Please design the middle of a toy servo's three-part case. It carries the motor, the position sensor and the feet of the gear axles. Heights count from the case's base, x from the gear pin.

The case is 28 by 13.8 mm, centred on the pin; your part runs from 6.4 to 19.5. Cap and top must push on and hold before four 1.4 mm screws pass through at x ±12.25, y ±5.15. Inside its rim the top is 26 by 11.8, less a corner post of 1.5 radius round each screw. The cap's four tabs, at x -7 and 1, are 11.84 over their outer faces and reach 1.6 up into your part.

From below come the motor (x 6.45, 12 mm can, flats 10 apart, front at 18, boss 4 by 0.7) and the sensor (x -7, 10 mm body, front at 15, pilot 3.5 by 1.8, tongue 6 wide reaching 5.7 toward the motor). The sensor's 2 mm shaft has 0.04 mm of play in its own bush and takes 20 N sideways. The 1.2 mm pin's foot is at 18.3. Gears start at 19.35 on the pin, 11.2 across, and at 20.5 on the shaft. A ribbon, 4 by 0.75, leaves the x -14 wall at 7.8, over a tongue on the cap that is 4.1 wide and reaches up to 7.5. Dusty use; 200,000 a year.

Everything hangs from one deck, 1.1 mm thick, so one moulding sets the foot of every axis. PA6-GF30 keeps them stiff, and both sides open along the shafts.

The sensor's shaft runs in a 2.03 mm bore through the deck and a 5.5 mm boss. On the side left open for the first wheel, only 2.1 mm of it bears: 20 / (2 × 2.1) is under 5 MPa. The boss's lower face is also the sensor's seat. Its pilot and the motor's boss are pressed in with 0.03 mm of interference. Four ribs pinch the motor's flats by 0.04 mm a side and take its reaction torque.

The pin needs more depth than the deck has to spare, so a cross rib backs its blind hole. The same rib has a fork that keys the sensor's tongue.

A 0.8 mm lip pilots the top and is left out where the first wheel passes. The lower rim is 11.8 mm wide inside and grips the cap's tabs by 0.02 mm a side. The long screw holes are drafted from both ends to 1.5 mm half way. The ribbon's notch opens at the lower rim, so it needs no slide.

CAD program (CadQuery, mm):

```python
"""Middle case."""

import math
import cadquery as cq

CASE_L = 28
CORNER_R = 0.8
CASE_W = 13.8  # thickness
WALL, INNER_R, DRAFT, FIT, LEAD_IN = 1, 0.25, 0.6, 0.05, 0.3  # draft in degrees; FIT is a small clearance
PUSH, PRESS = 0.02, 0.03  # interference of the case's lips, a side, and of what is pressed into a moulded bore
LEAN = math.tan(math.radians(DRAFT))
LOW_SEAM, TOP_SEAM, SEAM_BREAK = 6.4, 19.5, 0.15
DECK_UNDER, DECK_TOP, LIP_T, LIP_H, LIP_TAPER = 18, 19.1, 0.8, 0.8, 20  # deck, and the lip that pilots the top case
RIB_T, RIB_H, RIB_PITCH, RIB_PINCH = 1, 1.3, 4.6, 0.04  # ribs that pinch the motor's flats, a side
FORK_L = 1.6
FORK_GRIP = 2
SCREW_X, SCREW_Y = CASE_L / 2 - 1.75, CASE_W / 2 - 1.75
SCREW_CLEAR = 1.5
POST_R = 1.5
SCREWS = [(i * SCREW_X, j * SCREW_Y) for i in (-1, 1) for j in (-1, 1)]
STAGES = [(0.3, 7, 0.55, 35, -0.01, 0.9), (0.3, 10, 0.45, 36, -0.1, 1.2), (0.3, 12, 0.45, 34, -0.1, 2.2), (0.4, 8, 0.5, 26, 0.05, 4.4)]
OUTPUT_X, MOTOR_X = -7, 6.45  # the gears' profile shifts, third and fifth in each of STAGES, fill these centre distances; the motor's can clears the drafted screw posts
WHEEL_GAP = 0.25
END_PLAY = 0.05
BORE_MOUTH = 0.15
GEAR_SEAT_D = 3.6
WHEEL_Z = [DECK_TOP + WHEEL_GAP + sum(s[5] + WHEEL_GAP for s in STAGES[:k]) for k in range(4)]
PIN_D = 1.2
PIN_Z = 18.3
PIN_PRESS = 0.012
MOTOR_D = 12
MOTOR_FLATS = 10
MOTOR_BOSS_D = 4
POT_Z = 15
POT_TONGUE_W = 6
POT_TONGUE_X = 5.7
POT_PILOT_D = 3.5
POT_PILOT_H = 1.8
POT_SHAFT_D = 2
JOURNAL_BOSS_D, JOURNAL_PLAY = 5.5, 0.03  # the output's lower bearing; closer than the potentiometer's own bush, so the deck takes the load
WIRE_PITCH = 0.8
LEAD_Z = 7.8
LEAD_GAP = 0.6  # between the cap's tongue and the notch's roof, which squeeze the ribbon's insulation by a fifth
STANDING = (True, True, False)


def level(z, x=0):
    return cq.Workplane("XY", origin=(x, 0, z))


def turned(points):
    """A solid of revolution about the Z axis, from points (radius, z)."""
    return cq.Workplane("XZ").polyline(points).close().revolve(360, (0, 0, 0), (0, 1, 0))


def bore(d, z0, z1, mouth=LEAD_IN):
    """A round hole from z0 to z1, with a lead-in of that size at z0."""
    way = math.copysign(1, z1 - z0)
    return turned([(0, z0), (d / 2 + mouth, z0), (d / 2, z0 + way * mouth), (d / 2, z1), (0, z1)])


def room(z, inset=0):
    """The inside of the case between its screw posts."""
    x, y = CASE_L / 2 - WALL - inset, CASE_W / 2 - WALL - inset
    u, v = SCREW_X - POST_R - inset, SCREW_Y - POST_R - inset
    points = [(x, v), (u, v), (u, y), (-u, y), (-u, v), (-x, v), (-x, -v), (-u, -v), (-u, -y), (u, -y), (u, -v), (x, -v)]
    wire = cq.Wire.makePolygon([cq.Vector(px, py, z) for px, py in points], close=True)
    corners = [p for p in wire.Vertices() if abs(p.X) > SCREW_X or abs(p.Y) > SCREW_Y]
    wire = wire.fillet2D(INNER_R + FIT, corners)
    posts = [p for p in wire.Vertices() if abs(p.X) < SCREW_X and abs(p.Y) < SCREW_Y]
    wire = wire.fillet2D(POST_R + inset, posts)
    return level(z).newObject([wire]).toPending()


def hollow(z0, z1):
    """The room from a part's open rim at z0 to its floor at z1, drafted and with round inside corners."""
    return room(z0).extrude(z1 - z0, taper=DRAFT).faces(">Z").edges().fillet(INNER_R - FIT)


seat_x, half, lip_top = OUTPUT_X + POT_TONGUE_X + FIT, (TOP_SEAM - LOW_SEAM) / 2, TOP_SEAM + LIP_H
wheel_r = CASE_W / 2 - WALL  # room for the first wheel

# Passage for a case screw, drafted from both ends
mouth = SCREW_CLEAR / 2 + half * LEAN
passage = turned([(0, -half), (mouth, -half), (SCREW_CLEAR / 2, 0), (mouth, half), (0, half)])

case = (
    level(LOW_SEAM)
    .placeSketch(cq.Sketch().rect(CASE_L, CASE_W).vertices().fillet(CORNER_R))
    .extrude(TOP_SEAM - LOW_SEAM, taper=DRAFT)
    .faces(">Z").edges().chamfer(SEAM_BREAK)
)

# The lip is a push fit in the top case, and is left out where the first wheel passes
case = case.union(room(TOP_SEAM, -PUSH).extrude(LIP_H - LEAD_IN))
case = case.union(room(lip_top - LEAD_IN, -PUSH).extrude(LEAD_IN, taper=LIP_TAPER))
lip_posts = level(DECK_TOP).pushPoints(SCREWS).circle(POST_R + LIP_T).extrude(lip_top - DECK_TOP)
recess = (
    level(DECK_TOP)
    .rect(CASE_L - 2 * (WALL + LIP_T), CASE_W - 2 * (WALL + LIP_T))
    .extrude(lip_top - DECK_TOP)
    .cut(lip_posts)
    .union(level(DECK_TOP).circle(wheel_r - FIT).extrude(lip_top - DECK_TOP))
    .union(level(TOP_SEAM).box(wheel_r, CASE_W, LIP_H, centered=STANDING))
)
case = case.cut(recess)

# seat of the first gear
case = case.union(level(DECK_TOP).circle(GEAR_SEAT_D / 2).extrude(WHEEL_Z[0] - END_PLAY - DECK_TOP))

# seat of the second gear, open toward the first wheel
seat_h = WHEEL_Z[1] - END_PLAY - DECK_TOP
case = case.union(
    level(DECK_TOP, OUTPUT_X)
    .circle(GEAR_SEAT_D / 2)
    .extrude(seat_h)
    .cut(level(DECK_TOP, OUTPUT_X + POT_SHAFT_D / 4).box(GEAR_SEAT_D, GEAR_SEAT_D, seat_h, centered=(False, True, False)))
)

case = case.cut(hollow(LOW_SEAM, DECK_UNDER))

# ribs: they pinch the motor's flats
case = case.union(
    level(DECK_UNDER, MOTOR_X)
    .rarray(RIB_PITCH, MOTOR_FLATS - 2 * RIB_PINCH + RIB_H, 2, 2)
    .rect(RIB_T, RIB_H)
    .extrude(LOW_SEAM - DECK_UNDER, taper=DRAFT)
)

# fork: cross rib under the pin, which keys the potentiometer
fork_h = POT_Z - FORK_GRIP - DECK_UNDER
cross_t = MOTOR_X - MOTOR_D / 2 - 2 * FIT - seat_x
prong_y = (POT_TONGUE_W - 2 * (DECK_UNDER - POT_Z) * LEAN + RIB_T) / 2
prong_l = FORK_L + cross_t / 2  # the prongs run into the cross rib
case = case.union(
    level(DECK_UNDER, seat_x + cross_t / 2).rect(cross_t, CASE_W - WALL).extrude(fork_h, taper=DRAFT)
)
case = case.union(
    level(DECK_UNDER, seat_x - FORK_L + prong_l / 2)
    .pushPoints([(0, -prong_y), (0, prong_y)])
    .rect(prong_l, RIB_T)
    .extrude(fork_h, taper=DRAFT)
)

# journal: its boss and ribs are the potentiometer's seat
case = case.union(level(DECK_UNDER, OUTPUT_X).circle(JOURNAL_BOSS_D / 2).extrude(POT_Z - DECK_UNDER, taper=DRAFT))
case = case.union(level(DECK_UNDER, OUTPUT_X).rect(LIP_T, CASE_W - WALL).extrude(POT_Z - DECK_UNDER, taper=DRAFT))

case = case.cut(bore(MOTOR_BOSS_D - PRESS, DECK_UNDER, DECK_TOP, BORE_MOUTH).translate((MOTOR_X, 0, 0)))
case = case.cut(bore(POT_PILOT_D - PRESS, POT_Z, POT_Z + POT_PILOT_H + FIT).translate((OUTPUT_X, 0, 0)))
case = case.cut(
    bore(POT_SHAFT_D + JOURNAL_PLAY, POT_Z + POT_PILOT_H + FIT, WHEEL_Z[1], BORE_MOUTH).translate((OUTPUT_X, 0, 0))
)
case = case.cut(bore(PIN_D - PIN_PRESS, WHEEL_Z[0] - END_PLAY, PIN_Z, BORE_MOUTH))
for x, y in SCREWS:
    case = case.cut(passage.translate((x, y, LOW_SEAM + half)))

# notch for the lead
case = case.cut(
    level(LOW_SEAM, -CASE_L / 2).box(
        4 * WALL, 5 * WIRE_PITCH + 6 * FIT, LEAD_Z + LEAD_GAP / 2 - LOW_SEAM, centered=STANDING
    )
)

result = case
```
